A thin plastic cover stands clear of a submersible's steel hull, and we need the supports between them. From the hull's axis, the steel's outer face is at a radius of 830 mm and the cover's inner face at 915 mm; the cover is 5 mm thick. Each support takes one M8 screw from outside, which reaches up to 18 mm past the cover's inner face. Some supports also carry a mooring cleat on top of the cover. Its hand line pulls sideways with 1 kN, 33 mm outside the cover's outer face, and one support may have to take it all. The space floods with sea water. Eight per boat, 32 a year.

The cleat decides the diameter. Its line pulls 123 mm above the hull, so the foot sees 1,000 x 123 = 123,000 Nmm. A solid 24 mm bar has a section modulus of 1,357 mm³, which gives 91 MPa. That is comfortable in S355, and S355 welds straight to the hull.

I turn the post from bar and part it off at 84.9 mm, 0.1 mm short of the gap, so that the cover isn't pushed outward. The foot stays flat: across 24 mm the hull curves away by less than 0.1 mm, which the weld takes up. The outer end has a 1 mm chamfer and an M8 thread for 18 mm of screw, with extra depth for the tap's lead.

CAD program (CadQuery, mm):

```python
"""Cover post. z = 0 at its foot, 830 mm from the hull's axis; z points outward to the cover."""

import math
import cadquery as cq

SHELL_R = 830
COVER_R = 920
COVER_T = 5
PITCH = {3: 0.5, 4: 0.7, 5: 0.8, 6: 1, 8: 1.25, 10: 1.5, 12: 1.75, 16: 2, 20: 2.5, 24: 3}


def tap(work, d, engaged):
    """Blind threads, with room under the screw's tip for the tap's lead and the drill's point."""
    return work.hole(d, math.ceil(engaged + 3.5 * PITCH[d] + 0.3 * d))


radius, length = 12, COVER_R - COVER_T - SHELL_R - 0.1
post = cq.Workplane("XY").circle(radius).extrude(length).faces(">Z").edges().chamfer(1)
post = tap(post.faces(">Z").workplane(origin=(0, 0, length)), 8, 18)

result = post
```
